- Fixed grip and frame of a cable tie tensioner and cutter; 50,000 a year, damp sites.
- Datum: main pivot, tool at rest; "ahead" runs along the flat that stops the tie's head.
- Tension handle: 16.5 mm wide at the pivot, turning inside. Rivet: 4.7 mm shank, 3.7 mm tail, 20.7 mm grip length. It rests on the flat's top, 6.2 mm below datum, and stops on an edge 3.5 mm below, 13 to 15 mm behind.
- Strap: 9.5 × 2.5 mm, through the flat 64.8 mm ahead; pull 280 N. Smallest head: 4.5 mm.
- Blade: 10.6 mm wide, sliding under the flat. Screw with 4.2 mm square neck 54.5 mm ahead; tail rises 27 to 40 mm ahead and must tilt out.
- Cutter lever: 17.1 mm inside, on a 4.7 mm shank 31 mm ahead, 14 mm below; stops on a face 7.5 mm lower.
- Cutting: 1,100 N between strap and lever pivot, 30,000 times.

One piece has to be grip, pivot and cutting anvil, so I fold it all from 1.8 mm S355 sheet. A U-channel 16.5 mm wide leaves the lever 0.3 mm a side. Round ears are pressed out to 20.7 mm, which leaves 17.1 mm inside for the tension handle.

At the nose the walls fold inward into the flat. The inlet, 9.8 × 3.4 mm, passes the strap and stops the head. Cutting would spread the seam, so it is welded right through for 5.5 mm ahead of the inlet. The root lies 0.1 mm hollow, to let the blade pass. A square 4.5 mm hole keys the screw.

Behind that, the plate is cut back between the walls so that the blade tilts out. The folds continue as lips past the lever's pivot and end in a 3.5 mm radius, since a sharp corner there would invite a crack. The nose is folded over a horn after the channel is formed and pierced. Powder coat goes on last.

CAD program (CadQuery, mm):

```python
"""Base handle. The main pivot is the z axis, ahead is toward -x, and the grip's back runs along x.

The nose is drawn along its flat, as the brief measures it, then turned 7.5 degrees, so that it falls toward its tip.
"""

from math import cos, radians, sin, tan
import cadquery as cq

SHEET = 1.8
FOLD_R = 1.5  # inside the small folds
FOLD = SHEET + FOLD_R
HANDLE_W = 16.5
SIDE_PLAY = 0.3  # between nested walls, with room for the coat
LEVER_W = HANDLE_W + 2 * (SIDE_PLAY + SHEET)
UNTRIMMED = 40  # a channel's walls are drawn this high, then trimmed to its outline
LEVER_PIN = (-31, -14)
PIN_HOLE, PIN_TAIL = 5, 4
BASE_ANGLE, BASE_BACK, BASE_R, BASE_END = -7.5, -25.4, 6.5, 125
PLATE_TOP, PLATE_TIP, PLATE_END, SEAM = -6.2, -72, -24.5, 0.1
PLATE_FOOT = PLATE_TOP - FOLD  # where its folds leave the walls
RUN_OUT_R, RUN_OUT_DEPTH = 3.5, SHEET / 2  # the folds run on as lips past the lever's pivot, and end in a round relief where the walls are deep
RUN_OUT = (PLATE_END, PLATE_FOOT - RUN_OUT_DEPTH + RUN_OUT_R)
INLET_X, INLET_L, INLET_W, INLET_R = -64.8, 3.4, 9.8, 0.8  # passes a strap of 9.5 x 2.5
WELD_L = INLET_X - INLET_L / 2 - PLATE_TIP  # the seam is welded right through ahead of the inlet, where the blade would spread it
ROOT_R, ROOT_DEPTH = 1, 0.1  # the weld's root lies a little hollow, so that the blade passes over it
TAIL_ROOM, TAIL_ROOM_R = 19.5, 3  # the plate is cut back between the walls, so that a worn blade tilts out past the sleeve on the cutter lever that pushes it
STOP_EDGE, NECK_EDGE, EAR_R, NECK_R = -3.5, -4.3, 7.5, 2.5
BOSS_R, BOSS_SLOPE, BOSS_BLEND = 8.5, 30, 4
SLOT_W, SLOT_TO = 3, 26.5
SLOT_FROM = 0
BASE_NOSE = [(-68, -10.5, 1), (-68.7, -9.9, 0.6), (PLATE_TIP, -10.4, 0.7), (PLATE_TIP, PLATE_FOOT, 0), (PLATE_END, PLATE_FOOT, 0),
             (-20, STOP_EDGE, 2), (-EAR_R, STOP_EDGE, NECK_R), (-EAR_R, EAR_R, EAR_R), (EAR_R, EAR_R, EAR_R), (EAR_R, NECK_EDGE, NECK_R),
             (11, NECK_EDGE, 2), (12.5, STOP_EDGE, 2), (16.5, STOP_EDGE, 4)]
BASE_GRIP = [(24, -7.2, 25), (39, -13.7, 35), (BASE_END, -18.6, 5), (BASE_END, BASE_BACK, 0)]
SCOOP = [(-41, BASE_BACK, 0), (-46, -21, 12)]
SCREW_X = -54.5
SCREW_HOLE = 4.5
SQUARE_R = 0.8


def turned(corners, angle, about=(0, 0)):
    """Corners turned about the origin, then moved to a pivot."""
    c, s = cos(radians(angle)), sin(radians(angle))
    return [(about[0] + x * c - y * s, about[1] + x * s + y * c, *rest) for x, y, *rest in corners]


[LEVER_AT] = turned([LEVER_PIN], -BASE_ANGLE)
BASE_SIDE = turned(BASE_NOSE, -BASE_ANGLE) + BASE_GRIP + SCOOP


def outline(sketch, corners):
    """A polygon with a radius of its own at each corner."""
    points, end = [cq.Vector(x, y) for x, y, _ in corners], None
    for before, at, after, (*_, radius) in zip(points[-1:] + points, points, points[1:] + points, corners):
        come, go = (at - before).normalized(), (after - at).normalized()
        half = come.getAngle(go) / 2
        reach = radius * tan(half)
        start = at - come * reach
        if end is None:
            sketch = sketch.moveTo(start.x, start.y)
        elif (start - end).Length > 1e-6:
            sketch = sketch.lineTo(start.x, start.y)
        end = at + go * reach
        if radius:
            middle = at + (go - come).normalized() * (radius / cos(half) - radius)
            sketch = sketch.threePointArc((middle.x, middle.y), (end.x, end.y))
    return sketch.close()


def u_shape(sketch, back, width, radius, legs, inset):
    """A filled U, drawn as (y, z), from its back to y = legs; inset is 0 for a channel's outside and SHEET for its inside."""
    y, z = back + (inset if legs > back else -inset), width / 2 - inset
    return outline(sketch, [(y, z, radius - inset), (y, -z, radius - inset), (legs, -z, 0), (legs, z, 0)])


def boss_section(inset):
    """Half the section through both ears, drawn as (radius, z)."""
    top, wall, ear = BOSS_R - inset * tan(radians(BOSS_SLOPE / 2)), HANDLE_W / 2 - inset, LEVER_W / 2 - inset
    toe = top + (ear - wall) / tan(radians(BOSS_SLOPE))
    upper = [(0, ear, 0), (top, ear, BOSS_BLEND + SHEET - inset), (toe, wall, BOSS_BLEND + inset), (toe + BOSS_BLEND / 2, wall, 0)]
    return outline(cq.Workplane("XZ"), upper + [(r, -z, blend) for r, z, blend in reversed(upper)])


def base_form(inset):
    """The base handle's channel, filled, with its ears pressed outward to take the tension handle."""
    channel = u_shape(cq.Workplane("YZ"), BASE_BACK, HANDLE_W, BASE_R, UNTRIMMED, inset).extrude(BASE_END + UNTRIMMED, both=True)
    return channel.union(boss_section(inset).revolve(360, (0, 0), (0, 1)))


def base_channel():
    """The base handle up to the folds of its nose plate."""
    slot = (
        cq.Workplane("XZ", origin=(0, BASE_BACK, 0))
        .center((SLOT_FROM + SLOT_TO) / 2, 0)
        .slot2D(SLOT_TO - SLOT_FROM, SLOT_W)
        .extrude(-SHEET)
    )
    return (
        base_form(0)
        .cut(base_form(SHEET))
        .intersect(outline(cq.Workplane("XY"), BASE_SIDE).extrude(LEVER_W, both=True))
        .cut(slot)
        .cut(cq.Workplane("XY").pushPoints([LEVER_AT]).circle(PIN_HOLE / 2).extrude(LEVER_W, both=True))
        .cut(cq.Workplane("XY").circle(PIN_HOLE / 2).extrude(LEVER_W))
        .cut(cq.Workplane("XY").circle(PIN_TAIL / 2).extrude(LEVER_W, both=True))
    )


def plate_opening(x, length, width, radius):
    """A rounded rectangle through the nose plate."""
    return (
        cq.Workplane("XZ", origin=(x, PLATE_TOP, 0))
        .rect(length, width)
        .extrude(FOLD)
        .edges("|Y")
        .fillet(radius)
    )


def nose_plate():
    """The nose plate with its seam, strap inlet, screw hole and room for the blade's bend."""
    tip = cq.Workplane("YZ", origin=(PLATE_TIP, 0, 0))
    length = PLATE_END - PLATE_TIP
    seam = cq.Workplane("XZ", origin=(INLET_X, PLATE_TOP, 0)).rect(-2 * INLET_X, SEAM).extrude(FOLD)
    seam = seam.intersect(cq.Workplane("XY", origin=(INLET_X, 0, 0)).box(-INLET_X, 40, 1, centered=(False, True, True)))
    root = tip.moveTo(PLATE_TOP - SHEET + ROOT_DEPTH - ROOT_R, 0).circle(ROOT_R).extrude(WELD_L)
    return (
        u_shape(tip, PLATE_TOP, HANDLE_W, FOLD, PLATE_FOOT, 0)
        .extrude(length)
        .cut(u_shape(cq.Workplane("YZ", origin=(PLATE_TIP, 0, 0)), PLATE_TOP, HANDLE_W, FOLD, PLATE_FOOT, SHEET).extrude(length))
        .cut(seam)
        .cut(plate_opening(INLET_X, INLET_L, INLET_W, INLET_R))
        .cut(plate_opening(SCREW_X, SCREW_HOLE, SCREW_HOLE, SQUARE_R))
        .cut(plate_opening(PLATE_END, 2 * TAIL_ROOM, HANDLE_W - 2 * SHEET, TAIL_ROOM_R))
        .cut(root)
    )


run_out = cq.Workplane("XY").pushPoints(turned([RUN_OUT], -BASE_ANGLE)).circle(RUN_OUT_R).extrude(LEVER_W, both=True)

result = (
    nose_plate()
    .rotate((0, 0, 0), (0, 0, 1), -BASE_ANGLE)
    .union(base_channel())
    .cut(run_out)
)
```
